A skid-steered rover needs a tyre for dry floors, gravel and short grass. It mostly drives forward, but scrubs sideways whenever it turns on the spot.

Working from the tyre's middle plane, the rim has a seat 64 mm in diameter on each side, from 20.2 to 25.2 mm out. A 69 mm lip bounds it outside and a 68 mm rib inside. The beads are glued there. A soft foam ring will fill whatever hollow you leave; there is no air pressure.

The axle must stand 60.35 mm above the ground. The chassis wall is 41 mm inboard, and outboard you have 57 mm. One wheel can carry 22 N, push with 7.5 N and scrub sideways with 22 N. The same tyre must serve both sides of the rover. 4,000 a year.

Natural rubber grips and stands tearing on gravel. With foam to carry the load, the casing can be thin: 2.3 mm. The tyre is 120.7 mm across, as the axle height asks, and 68.7 mm wide, which leaves 6.6 mm to the chassis wall.

The beads are 4.9 mm wide for the 5 mm seats and moulded 0.8 mm smaller in diameter, so they grip while the glue sets.

The tread repeats 18 times round. Talon-shaped ribs meet in a herringbone for forward drive, with blocks beside them and low lugs over the shoulders. Both halves mirror each other, so a tyre turned round on its rim fits the other side with its talons still pointing forward.

Lugs stand 2.35 mm high. Their flanks slope 22 degrees so that four mould segments can draw; near a segment's ends, 45 degrees off its pull, the rubber still has to give.

The part in CadQuery (millimetres):

```python
"""Tyre."""

import math
import cadquery as cq

TYRE_D = 120.7
AXLE_Z = TYRE_D / 2
RIM_HALF = 27
LIP_R = 34.5
LIP_T = 1.8
SEAT_R = 32  # bead seat
BEAD_W = 5
LUG_H = 2.35
LUG_DRAFT = 22  # flanks sloped so that the mould's four tread segments draw
CASING_R = TYRE_D / 2 - LUG_H
CASING_WALL = 2.3
CROWN_R = 150
CROWN_ANGLE = 9.5
SHOULDER_R = 11.5
SIDEWALL_R = 11
GLUE_GAP = 0.05
BEAD_R = SEAT_R - 0.4  # as moulded: the beads are stretched onto their seats
PITCHES = 18
TREAD_PHASE = 3  # of the first talon's tip
CLEAT_H = 1.7  # the low lugs on the shoulder
CLEAT_ANGLES = (15, 54, 69)  # round the shoulder: start, crest, end
TALON_OUTER = [(0, 0), (4.6, 6.6), (10, 11.3)]
TALON_BARB = [(7.9, 14), (0, 9)]
TALON_INNER = [(8.5, 23.2), (3.4, 16.3), (0.4, 8.4)]
TALON_ARM = [(0.9, 5), (4.2, 11.2), (10, 18), (10.9, 21.8)]
BLOCKS = [[(13.7, 22.5), (15.2, 19.8), (20.9, 23.1), (19.4, 25.8)],
          [(18.1, 18.3), (13.6, 15.8), (12.8, 12.9), (15, 12.2), (11.1, 9), (12.7, 6), (15.9, 7.7)],
          [(19.5, 17.8), (17.4, 8), (19.5, 7), (22.9, 9), (24, 13.2), (21.3, 13.2), (26.6, 17.5), (24.9, 20.6)]]
CLEAT = [(28.6, 12.4), (29.6, 8.8), (27.4, 7.6), (28.6, 5.2), (32, 6.8), (38.5, 7), (38.5, 16), (32.5, 15)]


def sin(degrees):
    return math.sin(math.radians(degrees))


def cos(degrees):
    return math.cos(math.radians(degrees))


SHOULDER = (CASING_R - CROWN_R + (CROWN_R - SHOULDER_R) * cos(CROWN_ANGLE), (CROWN_R - SHOULDER_R) * sin(CROWN_ANGLE))  # centre of the shoulder's arc


def casing_point(angle, out=0):
    """(radius, z) on the casing where it faces so many degrees from the tread toward the rim, and out from its skin."""
    if angle <= CROWN_ANGLE:
        centre, radius = (CASING_R - CROWN_R, 0), CROWN_R
    elif angle <= 90:
        centre, radius = SHOULDER, SHOULDER_R
    else:
        centre, radius = (SHOULDER[0], SHOULDER[1] + SHOULDER_R - SIDEWALL_R), SIDEWALL_R
    return centre[0] + (radius + out) * cos(angle), centre[1] + (radius + out) * sin(angle)


def casing_angle(r, out=0):
    """The angle at which the sidewall comes down to radius r."""
    return math.degrees(math.acos((r - SHOULDER[0]) / (SIDEWALL_R + out)))


def casing_section(out, end, foot):
    """All that lies inside the casing's skin (moved by out) as far round as the angle end, closed through the points of foot."""
    def below(point):
        return point[0], -point[1]

    spans = [(CROWN_ANGLE, min(end, 90))]
    if end > 90:
        spans.append((90, end))
    crown = casing_point(CROWN_ANGLE, out)
    section = cq.Workplane("XZ").moveTo(*below(crown)).threePointArc(casing_point(0, out), crown)
    for a, b in spans:
        section = section.threePointArc(casing_point((a + b) / 2, out), casing_point(b, out))
    half = [casing_point(end, out), *foot]
    section = section.polyline([*half, *[below(point) for point in reversed(half)]])
    for a, b in reversed(spans):
        section = section.threePointArc(below(casing_point((a + b) / 2, out)), below(casing_point(a, out)))
    return section.close()


def lug_plane(outline):
    """The location of a plane that touches the tread at the middle of a lug, with the coordinates of the lug outlines."""
    across, back = [(min(values) + max(values)) / 2 for values in zip(*outline)]
    crown = (CROWN_R + LUG_H) * math.radians(CROWN_ANGLE)
    lean = CROWN_ANGLE * across / crown if across <= crown else CROWN_ANGLE + math.degrees((across - crown) / (SHOULDER_R + LUG_H))
    r, z = casing_point(lean, LUG_H)
    touching = cq.Plane(origin=(r, 0, z), xDir=(-sin(lean), 0, cos(lean)), normal=(cos(lean), 0, sin(lean)))
    turn = cq.Location((0, 0, 0), (0, 0, 1), -math.degrees(back / AXLE_Z))
    return turn * cq.Location(touching) * cq.Location((-across, -back, 0))


def tyre_room():
    """The section of the hollow inside the tyre, open toward the axis between the beads."""
    bead_in = RIM_HALF - LIP_T - BEAD_W + GLUE_GAP
    return casing_section(-CASING_WALL, 155, [(LIP_R + CASING_WALL, bead_in), (0, bead_in)])


def flare(z):
    """How far a lug's flanks stand outside its outline at height z."""
    return -(z + LUG_H / 4) * math.tan(math.radians(LUG_DRAFT))


def lug(outline):
    """A lug with sloped flanks, which reaches down into the casing. It has its outline's size a little under its top.

    The outline runs counterclockwise.
    """
    count = len(outline)
    normals = []
    for i, (x, y) in enumerate(outline):
        next_x, next_y = outline[(i + 1) % count]
        length = math.hypot(next_x - x, next_y - y)
        normals.append(((next_y - y) / length, (x - next_x) / length))

    def level(z):
        points = []
        for i, (x, y) in enumerate(outline):
            (ax, ay), (bx, by) = normals[i - 1], normals[i]
            reach = flare(z) / (1 + ax * bx + ay * by)
            points.append(cq.Vector(x + reach * (ax + bx), y + reach * (ay + by), z))
        return points

    top, bottom = level(0.1), level(0.1 - (LUG_H + 2))
    sides = [[bottom[i - 1], bottom[i], top[i], top[i - 1]] for i in range(count)]
    faces = [cq.Face.makeFromWires(cq.Wire.makePolygon(points, close=True)) for points in (top, bottom, *sides)]
    return cq.Workplane(obj=cq.Solid.makeSolid(cq.Shell.makeShell(faces)))


def flank_cone(arc, way):
    """The cone of a curved flank: the lug lies inside it (way 1) or outside it (way -1)."""
    edge = cq.Edge.makeThreePointArc(*[cq.Vector(x, y, 0) for x, y in arc])
    centre, radius = edge.arcCenter(), edge.radius()
    low, high = -LUG_H - 3, 1
    return cq.Solid.makeCone(radius + way * flare(low), radius + way * flare(high), high - low,
                             cq.Vector(centre.x, centre.y, low), cq.Vector(0, 0, 1))


def beyond(end, before):
    """The point as far past the end of a line as the point before it is short of it."""
    return 2 * end[0] - before[0], 2 * end[1] - before[1]


def tyre_outside():
    """The tyre with its tread, before it is hollowed. The talons point counterclockwise about Z."""
    bead_out = RIM_HALF - LIP_T - GLUE_GAP
    lip = LIP_R + GLUE_GAP

    # the straight flanks run on past the curved ones, which the cones then trim
    barb = [beyond(TALON_OUTER[-1], TALON_BARB[0]), TALON_BARB[0]]
    outer = flank_cone(TALON_OUTER, -1)
    talon = (
        lug([(0, -8), *barb, TALON_BARB[1], *[(-x, y) for x, y in reversed(barb)]])
        .cut(outer)
        .cut(outer.mirror("YZ"))
    )
    arm = lug([
        beyond(TALON_INNER[0], TALON_ARM[-1]), beyond(TALON_INNER[-1], TALON_ARM[0]), *TALON_ARM
    ]).intersect(cq.Workplane(obj=flank_cone(TALON_INNER, 1)))

    middle = lug_plane([(0, 0), (0, TALON_INNER[0][1])])
    *blocks, cleat = [lug(outline).val().moved(lug_plane(outline)) for outline in (*BLOCKS, CLEAT)]
    lugs = cq.Workplane(obj=arm.val().moved(middle))
    for block in blocks:
        lugs = lugs.union(block)
    tread_room = (
        casing_section(LUG_H, 80, [(LIP_R, RIM_HALF)])
        .revolve(90, (0, 0, 0), (0, 1, 0))
        .rotate((0, 0, 0), (0, 0, 1), -45)
    )
    lugs = lugs.mirror("XY", union=True).union(talon.val().moved(middle)).intersect(tread_room)

    start, crest, end = CLEAT_ANGLES
    cleat_room = (
        cq.Workplane("XZ")
        .moveTo(*casing_point(start, CLEAT_H / 2))
        .threePointArc(casing_point((start + crest) / 2, 0.8 * CLEAT_H), casing_point(crest, CLEAT_H))
        .lineTo(*casing_point(end, -0.2))
        .lineTo(*SHOULDER)
        .close()
        .revolve(360, (0, 0, 0), (0, 1, 0))
    )
    cleats = cq.Workplane(obj=cleat).intersect(cleat_room).mirror("XY", union=True)

    pitch = [*lugs.solids().vals(), *cleats.solids().vals()]
    tread = [
        solid.moved(cq.Location((0, 0, 0), (0, 0, 1), TREAD_PHASE + k * 360 / PITCHES))
        for k in range(PITCHES) for solid in pitch
    ]
    return (
        casing_section(0, casing_angle(lip), [(lip, bead_out), (BEAD_R, bead_out)])
        .revolve(360, (0, 0, 0), (0, 1, 0))
        .union(cq.Workplane().newObject(tread))
    )


def make_tyre():
    return tyre_outside().cut(tyre_room().revolve(360, (0, 0, 0), (0, 1, 0)))


result = make_tyre()
```
